This is the body of a small vacuum gauge. It joins the inlet tube to the sensors and carries the cover. Heights are below its top face; angles are about its axis.

- Inlet tube: 6.35 outside, 4.6 bore, on the axis, ending 3.3 down. The joint must be vacuum tight, with no slit open to the vacuum.
- A loose nut on the tube, back bore 9.1, must stop 22.4 down.
- A flat sensor housing, 37.5 across, sits on top over a 21 x 2 O-ring. It is held by M2.5 screws reaching 2.6 deep on a 32 circle at 35, 145 and 270 degrees.
- Its two 4 mm gas ducts, 7.5 either side of the axis, must open to the tube.
- Cover: 39.8 inside, 41 outside, rim 5.5 down; M2 screws 2.0 down at 0, 90 and 180 degrees, reaching 3.3 deep.
- Gas space here under 2 cm³; 2 bar absolute; 85 °C bake.
- 5,000 a year.

Everything is round about one axis except the screw holes, so I turn it from 304 bar, which welds well and suits vacuum.

The tube passes through a 6.4 reamed bore, 19.1 long, and ends flush with a lip standing in the cavity. The lip is 0.9 thick, close to the tube's own wall, so both edges melt together. Welding there leaves the long slit open to the room, not to the vacuum.

The cavity is 19 across, just enough to uncover both ducts, and 4.8 deep. That is about 1.3 cm³.

The O-ring groove is 1.5 deep, for 25% squeeze with the housing hard down on the face, and 2.7 wide. The M2.5 threads are blind and lie 1.5 outside it, so no thread can leak.

Below, a 12 mm boss stops the nut, whose 9.1 bore cannot pass over it; a cone spreads the boss into the disc. A 39.7 step centres the cover with 0.1 of play, and a 41 lip carries its rim.

The model, in build123d:

```python
"""Base."""

from math import cos, radians, sin, tan
from build123d import *

NUT_H = 20.6
BEAD_Z = 12.7
NUT_TRAVEL = 11
GLAND_L = 38  # the tube passes through the base and is welded on the vacuum side
CAN_D = 41
CAN_H = 35.5
WALL = 0.6
TOP_Z = 84
CAN_SCREW_UP = 3.5
CAN_SCREW = 2
CAN_SCREW_PITCH = 0.4
CAN_SCREW_WAYS = [(-1, 0), (1, 0), (0, 1)]
STEP_D, STEP_H, STEP_EDGE = CAN_D - 2 * WALL - 0.1, 5.5, 0.5
DECK_Z = TOP_Z - CAN_H + STEP_H
BASE_H = DECK_Z - NUT_H - NUT_TRAVEL
LIP_H, LIP_R, LIP_EDGE = 1.3, 1, 0.2  # the can's rim stands on the lip
BOSS_D, BOSS_EDGE = 12, 0.5
RING_UP, RING_D, RING_DEEP = 5, 1.5, 0.3  # round groove in the boss
CONE_D, CONE_H, TUBE_HOLE = 24, 6, 6.4
WELD_LIP_D, WELD_LIP_H, WELD_DEEP = 8.2, 1.5, DECK_Z - BEAD_Z - GLAND_L  # a lip as thin as the tube and flush with its end
CAVITY_D, CAVITY_DEEP = 19, WELD_DEEP + WELD_LIP_H
ORING_ID = 21
GROOVE_W = 2.7
GROOVE_DEEP = 1.5
SCREW = 2.5
SCREW_PITCH = 0.45
HOLE_CIRCLE = 32
CLAMP_TURNS, PILLAR_TURNS = (35, 145, 270), (90, 210, 330)  # uneven clamp screws: the housing fits one way only
CLAMPS, PILLARS = [[(HOLE_CIRCLE / 2 * cos(radians(turn)), HOLE_CIRCLE / 2 * sin(radians(turn))) for turn in turns]
                   for turns in (CLAMP_TURNS, PILLAR_TURNS)]
SIDE_HOLES = [((x * STEP_D / 2, y * STEP_D / 2, CAN_SCREW_UP - STEP_H), (-x, -y, 0)) for x, y in CAN_SCREW_WAYS]
TAP_DEEP = 4
CORE_DEEP = 5
POINT = tan(radians(31))
UP = (Align.CENTER, Align.CENTER, Align.MIN)
DOWN = (Align.CENTER, Align.CENTER, Align.MAX)


def tapped(d, pitch):
    """A blind thread with its core hole and drill point, from z = 0 down."""
    core = (d - pitch) / 2
    with BuildPart() as hole:
        with BuildSketch(Plane.XZ):
            Polygon((0, 0), (0, -CORE_DEEP - POINT * core), (core, -CORE_DEEP), (core, 0), align=None)
        revolve()
        Cylinder(d / 2, TAP_DEEP, align=DOWN)
    return hole.part


def mouths(holes):
    return [(-Plane(at, z_dir=along)).location for at, along in holes]


under = -STEP_H - LIP_H
with BuildPart() as base:
    with BuildSketch(Plane.XZ) as section:
        Polygon((0, 0), (0, -BASE_H), (BOSS_D / 2, -BASE_H), (BOSS_D / 2, under - CONE_H), (CONE_D / 2, under),
                (CAN_D / 2, under), (CAN_D / 2, -STEP_H), (STEP_D / 2, -STEP_H), (STEP_D / 2, 0), align=None)
        fillet(section.vertices().sort_by_distance((CAN_D / 2, under))[0], LIP_R)
        chamfer(section.vertices().sort_by_distance((CAN_D / 2, -STEP_H))[0], LIP_EDGE)
        chamfer(section.vertices().sort_by_distance((STEP_D / 2, 0))[0], STEP_EDGE)
        chamfer(section.vertices().sort_by_distance((BOSS_D / 2, -BASE_H))[0], BOSS_EDGE)
        with Locations(((BOSS_D + RING_D) / 2 - RING_DEEP, RING_UP - BASE_H)):
            Circle(RING_D / 2, mode=Mode.SUBTRACT)
    revolve()
    Hole(CAVITY_D / 2, CAVITY_DEEP)
    with Locations((0, 0, -CAVITY_DEEP)):
        Cylinder(WELD_LIP_D / 2, WELD_LIP_H, align=UP)
    Hole(TUBE_HOLE / 2)
    with BuildSketch():
        Circle(ORING_ID / 2 + GROOVE_W)
        Circle(ORING_ID / 2, mode=Mode.SUBTRACT)
    extrude(amount=-GROOVE_DEEP, mode=Mode.SUBTRACT)
    with Locations(*CLAMPS):
        add(tapped(SCREW, SCREW_PITCH), mode=Mode.SUBTRACT)
    with Locations(*mouths(SIDE_HOLES)):
        add(tapped(CAN_SCREW, CAN_SCREW_PITCH), mode=Mode.SUBTRACT)

result = base.part
```
